A floor robot carries dust and mop water in one drawer that slides out at the rear. Design its body; lids and rear face are separate. Datum: floor under the robot's centre, nose toward −y.

- Bay: |x| under 62.4, y from 22.8, rails at z 33.07. Between gearboxes, |x| under 38.7, it drops to z 22.7. Lids start at z 70.7; the rear face's frame meets the body at y 154.
- Dust enters at the front, 50 × 14, centre x 7, z 43, and leaves at the rear, 33 × 16, centre x 0, z 38.5.
- Air leaves at +x: y 57 to 97, z 58 to 64.5, through an upright filter, 86 × 33 × 12.5, with a 4 mm foam gasket round its +x face, to be squeezed against the wall.
- A 6 mm water valve faces forward at x −30, z 29.
- A Hall switch below (−30, 50) detects the drawer.
- Hold 0.2 litre of dust and 0.25 of water, with levels visible.
- Suction on the dust side: 10 kPa when cleaning, up to 20 kPa while the dock empties it.
- 60,000 a year.

Both dust openings lie near the middle, yet water needs half the room. So the partition starts at x −22 beside the inlet, swings to x 8 along the middle and returns to −22 before the rear port. That leaves about 0.26 litre for dust beside the filter and 0.29 for water, brimful. A keel between the gearboxes gains depth and puts the water valve near the tank's lowest point.

Clear ABS shows both levels and welds well to lid and face. Injection moulding draws the body upward, and slides from front, rear and left form the openings.

The walls are 1.8 mm. The partition takes suction on one side only. Taken as a 46 mm span about 2 mm thick, it sees 0.75 × 0.02 × (46/2)² = 8 MPa at the dock's 20 kPa, about a fifth of clear ABS's yield strength. It thickens to 2.8 mm at its root for draft. Two guides hold the filter upright in front of the air outlet, and a pocket underneath takes the magnet for the switch.

CAD program (FreeCAD, mm):

```python
"""Bin. Dust on the left of the partition, water on the right."""

import math
import FreeCAD as App
import Part
from FreeCAD import Vector

LEFT, RIGHT = 1, -1
SIDES = (LEFT, RIGHT)
DRAFT = 0.6
THIN = 1.8
GLUE = 0.1
MAGNET = (4, 2)
INLET_X, INLET_Z = (-18, 32), (36, 50)
BIN_X, BIN_Y, BIN_Z, KEEL_X, KEEL_Z = 62, (24, 154), (33.1, 70.7), 38.4, 23
PARTITION = [(-22, 23), (-22, 40), (8, 62), (8, 128), (-22, 148), (-22, 155)]
PARTITION_T = (2.8, 1.96)                               # at its root and at its top
PORT = (33, 16)
PORT_Z = 38.5
BIN_MAGNET_AT = (-30, 50)
OUTLET_Y, OUTLET_Z = (57, 97), (58, 64.5)
FILTER_X = (44.7, 57.3)
FILTER_Y = (42, 128)
FILTER_Z = (BIN_Z[0] + THIN, 67.8)
VALVE_X = -30
VALVE_Z = 29
VALVE_D = 6
FLAT = App.Placement()
FRONT = App.Placement(Vector(), App.Rotation(Vector(1, 0, 0), 90))     # sketches of x and z; its height runs toward -y
SIDE = App.Placement(Vector(), App.Rotation(Vector(1, 1, 1), 120))     # sketches of y and z; its height runs toward +x


def miter(a, b):
    """The way a corner between directions a and b moves when its lines move left by 1."""
    return Vector(0, 0, 1).cross(a + b) * (1 / (1 + a.dot(b)))


def outline(corners, z=0, inward=0):
    """A wire through corners (x, y), or (x, y, radius) where it is rounded, set inward."""
    corners = list(corners)
    area = sum(p[0] * q[1] - q[0] * p[1] for p, q in zip(corners, corners[1:] + corners[:1]))
    if area < 0:
        corners.reverse()
    points = [Vector(corner[0], corner[1], z) for corner in corners]
    bends = []
    for i, corner in enumerate(corners):
        a = (points[i] - points[i - 1]).normalize()
        b = (points[(i + 1) % len(points)] - points[i]).normalize()
        point = points[i] + miter(a, b) * inward
        if len(corner) > 2 and corner[2]:
            radius = corner[2] - inward
            half = a.getAngle(b) / 2
            reach = radius * math.tan(half)
            middle = point + (b - a).normalize() * (radius / math.cos(half) - radius)
            bends.append((point - a * reach, middle, point + b * reach))
        else:
            bends.append((point,))
    edges = []
    for bend, following in zip(bends, bends[1:] + bends[:1]):
        if len(bend) == 3:
            edges.append(Part.Arc(*bend).toShape())
        edges.append(Part.LineSegment(bend[-1], following[0]).toShape())
    return Part.Wire(edges)


def rect(x0, x1, y0, y1, radius=0):
    return [(x0, y0, radius), (x1, y0, radius), (x1, y1, radius), (x0, y1, radius)]


def panel(width, height, at=(0, 0), radius=0):
    return rect(at[0] - width / 2, at[0] + width / 2, at[1] - height / 2, at[1] + height / 2, radius)


def stroke(width, *points):
    """The corners of a band along a line of points, round on the outside of its bends."""
    points = [Vector(x, y, 0) for x, y in points]
    ways = [(q - p).normalize() for p, q in zip(points, points[1:])]
    edges = []
    for side in SIDES:
        edge = []
        for point, a, b in zip(points, ways[:1] + ways, ways + ways[-1:]):
            spot = point + miter(a, b) * (side * width / 2)
            outside = side * a.cross(b).z < -1e-9
            edge.append((spot.x, spot.y, width / 2 if outside else 0))
        edges.append(edge)
    return edges[0] + edges[1][::-1]


def prism(corners, start, end, draft=DRAFT, on=FLAT, inward=0):
    """An outline extruded from one height to another; it narrows by the draft on the way."""
    base = outline(corners, start, inward)
    if draft:
        narrowing = abs(end - start) * math.tan(math.radians(draft))
        solid = Part.makeLoft([base, outline(corners, end, inward + narrowing)], True, True)
    else:
        solid = Part.Face(base).extrude(Vector(0, 0, end - start))
    return solid.transformed(on.toMatrix())


INLET_AT, INLET = (sum(INLET_X) / 2, sum(INLET_Z) / 2), (INLET_X[1] - INLET_X[0], INLET_Z[1] - INLET_Z[0])


def bin_plan():
    corners = [(BIN_X, BIN_Y[0], 4), (BIN_X, BIN_Y[1] - 13, 6), (26, BIN_Y[1], 20)]
    return corners + [(-x, y, r) for x, y, r in corners[::-1]]


def bin_body(inward):
    """The bin's wings and its keel, which runs between the mop gearboxes."""
    whole = prism(bin_plan(), BIN_Z[1], KEEL_Z + inward, inward=inward)
    for side in SIDES:
        whole = whole.cut(prism(rect(side * (KEEL_X - inward), side * 80, 0, 170), KEEL_Z - 1, BIN_Z[0] + inward))
    return whole


def bin_steel():
    """Inlet, valve hole, emptying port and filter outlet."""
    return [prism(panel(*INLET, INLET_AT, 3), -BIN_Y[0] + 1, -BIN_Y[0] - 2.8, 0, FRONT),
            Part.makeCylinder((VALVE_D + GLUE) / 2, 3.8, Vector(VALVE_X, BIN_Y[0] - 1, VALVE_Z), Vector(0, 1, 0)),
            prism(panel(*PORT, (0, PORT_Z), 3), -BIN_Y[1] - 1, -BIN_Y[1] + 2.8, 0, FRONT),
            prism(rect(*OUTLET_Y, *OUTLET_Z, 2), BIN_X + 1, BIN_X - 2.4, 0, SIDE)]


tub = bin_body(0).cut(bin_body(THIN))
tub = tub.fuse(prism(stroke(PARTITION_T[0], *PARTITION), KEEL_Z + 1, BIN_Z[1], 0.51).common(bin_body(0.9)))
for side, y in zip(SIDES, FILTER_Y):      # the filter's guides
    guide = [(BIN_X - 1.2, y), (FILTER_X[0], y), (FILTER_X[0], y + side * 3), (FILTER_X[0] - 1.9, y + side * 3),
             (FILTER_X[0] - 1.9, y - side * 1.9), (BIN_X - 1.2, y - side * 1.9)]
    tub = tub.fuse(prism(guide, BIN_Z[0] + 1, FILTER_Z[1] - 2))

boss_r = (MAGNET[0] + 3.4) / 2
boss_h = MAGNET[1] + THIN - 1
tub = tub.fuse(Part.makeCone(boss_r, boss_r - boss_h * math.tan(math.radians(DRAFT)), boss_h,
                             Vector(*BIN_MAGNET_AT, KEEL_Z + 1)))
tub = tub.removeSplitter()
tub = tub.cut(Part.makeCylinder((MAGNET[0] + GLUE) / 2, MAGNET[1], Vector(*BIN_MAGNET_AT, KEEL_Z)))
for steel in bin_steel():
    tub = tub.cut(steel)

result = tub.removeSplitter()
Part.show(result)
```
